Three vertical crank spindles swirl the platform of a microplate shaker, and each needs a housing for its two bearings: 4,500 a year.

Measure from the chassis' underside, z up, on the spindle axis. The chassis is 6 mm thick there, with a 24 mm bore and a 3.4 mm screw hole 15 mm to either side.

The ball bearings are 8 x 19 x 6 mm and sit at z = 0 to 6 and 12 to 18. A sleeve 11 mm across and 5.9 mm long goes between their inner rings.

A counterweight of 24 mm radius turns above z = 20, and a pulley hub below z = -1.

At 1,200 rpm the platform pulls the shaft with 6.3 N at z = 33, and the counterweight pulls the opposite way with 6 N at z = 23. Both forces turn with the shaft. The place is dry.

The housing must keep two bearings on one axis and stand square on the chassis. It is turned from both ends in 11SMnPb30, which cuts cleanly and grows with heat like the bearing rings, so the press fit stays. It is then blackened.

The load turns with the shaft, so it travels round the outer rings and would make loose ones creep. Their seats are therefore 18.99 mm, a light press, and must share an axis within 0.02 mm.

Between them is a 6 mm lip with a 16 mm bore. It is 0.1 mm longer than the sleeve, so the outer rings seat on it before the inner rings can jam against the sleeve and load the balls.

A 23.96 mm spigot locates in the chassis bore and leaves 2.5 mm of wall round the lower bearing. Above it the body widens to 36 mm, which gives a flat seat and room for two M3 threads, 5.5 mm deep.

The model, in build123d:

```python
"""Bearing housing."""

from build123d import *

UP = (Align.CENTER, Align.CENTER, Align.MIN)
PLATE_T = 6  # the chassis' thickness


def both_sides(*points):
    return [(side * x, y) for x, y in points for side in (-1, 1)]


RACE_D = 19
RACE_W = 6
RACE_SEAT = RACE_D - 0.01  # the middle of M7, as the load turns
FLANGE_D, FLANGE_SCREWS, SPIGOT_PLAY = 36, both_sides((15, 0)), 0.04  # a spigot locates, two screws hold
BARREL_SEAT, BARREL_H, BARREL_THREAD, LIP_D = 24, 18, 5.5, 16


def turned(*points):
    """A solid of revolution about z, from its (radius, z) outline."""
    with BuildPart() as body:
        with BuildSketch(Plane.XZ):
            Polygon(*points, align=None)
        revolve(axis=Axis.Z)
    return body.part


seat, body, race, lip = (BARREL_SEAT - SPIGOT_PLAY) / 2, FLANGE_D / 2, RACE_SEAT / 2, LIP_D / 2
with BuildPart() as barrel:
    add(turned((race + 0.3, 0), (seat - 0.4, 0), (seat, 0.8), (seat, PLATE_T), (body, PLATE_T), (body, BARREL_H - 0.5), (body - 0.5, BARREL_H),
               (race + 0.3, BARREL_H), (race, BARREL_H - 0.3), (race, BARREL_H - RACE_W), (lip, BARREL_H - RACE_W), (lip, RACE_W), (race, RACE_W), (race, 0.3)))
    with Locations(*[(x, y, PLATE_T) for x, y in FLANGE_SCREWS]):
        Cylinder(1.5, BARREL_THREAD, align=UP, mode=Mode.SUBTRACT)  # M3

result = barrel.part
```
